Four of these hold a 30 cc petrol engine away from a plywood bulkhead. 240 a year.

- An M5 x 90 screw runs through each: first the engine's lug, 7 mm thick, then this part, then a washer of 15 x 1.2 mm on the bulkhead. The nut's thread ends 7 mm beyond the bulkhead's near face, and the screw must fill it.
- The carburettor reaches 56 mm behind the lugs and needs at least 15 mm of air.
- All four must be equally long, or the lugs are strained.
- Loads: 1.5 kN of clamp on each; for the set, 100 N of thrust and the engine's shaking.
- It is hot there, and oily.

The screw and the carburettor set the length between them. The screw allows 90 − 7 − 1.2 − 7 = 74.8 mm at most; the carburettor asks for 56 + 15 − 1.2 = 69.8 mm at least. I take 74 mm, which leaves about 19 mm of air and still fills the nut.

A plain tube is enough, because the screw's clamp keeps it in compression. Drawn 6061-T6 tube of 10 x 6 mm is sawn and then faced to length, so that all four match and their ends are square. Heat and oil don't harm it, whereas a plastic tube would creep and let the screw go slack.

The outer edges have 0.3 mm chamfers. The end face is then π/4 x (9.4² − 6²) = 41 mm², and 1.5 kN gives 37 MPa. The 6 mm bore passes the M5 screw freely.

The model, in build123d:

```python
"""Standoff. The engine's screw runs through it into a T-nut in the firewall, and is tightened from the engine's side."""

from build123d import *

CROSS_HOLE = 3.1
BUSH_EDGE = 0.3
CRUSH_D, CRUSH_BORE = 7, 5.3
WING_BOLT_GRIP = 22
GEAR_PAD_TOP = 258
HUB_CORE = 14
BEARING = (5, 16, 5)
SPACER_D = 8
SPACER_BORE = 5.1
NOSE_SPACER = 7.5
BOW_TOP = 250
ROCKER_GAP = 10.4
BUSH_D = 5.95
BUSH_BORE = 4.1
SPRING_BUSH_D = 4.7
SLEEVE_D = 14
SLEEVE_SPAN = (111, 178)
LEG_BORE = 10.1
STANDOFF = 74
STANDOFF_TUBE = (10, 6)


def bush(d, bore, length):
    with BuildPart() as part:
        Cylinder(d / 2, length, align=(Align.CENTER, Align.CENTER, Align.MIN))
        chamfer(part.edges().filter_by(GeomType.CIRCLE), BUSH_EDGE)
        Hole(bore / 2)
    return part.part


BUSHES = {
    "bearing_spacer": (SPACER_D, SPACER_BORE, HUB_CORE - 2 * BEARING[2]),
    "nose_spacer": (SPACER_D, SPACER_BORE, NOSE_SPACER),
    "rocker_bush": (BUSH_D, BUSH_BORE, ROCKER_GAP),
    "spring_bush": (SPRING_BUSH_D, CROSS_HOLE, ROCKER_GAP),
    "wing_sleeve": (CRUSH_D, CRUSH_BORE, WING_BOLT_GRIP),
    "gear_sleeve": (CRUSH_D, CRUSH_BORE, GEAR_PAD_TOP - BOW_TOP),
    "standoff": (*STANDOFF_TUBE, STANDOFF),
    "leg_sleeve": (SLEEVE_D, LEG_BORE, SLEEVE_SPAN[1] - SLEEVE_SPAN[0]),
}

result = bush(*BUSHES["standoff"])
```
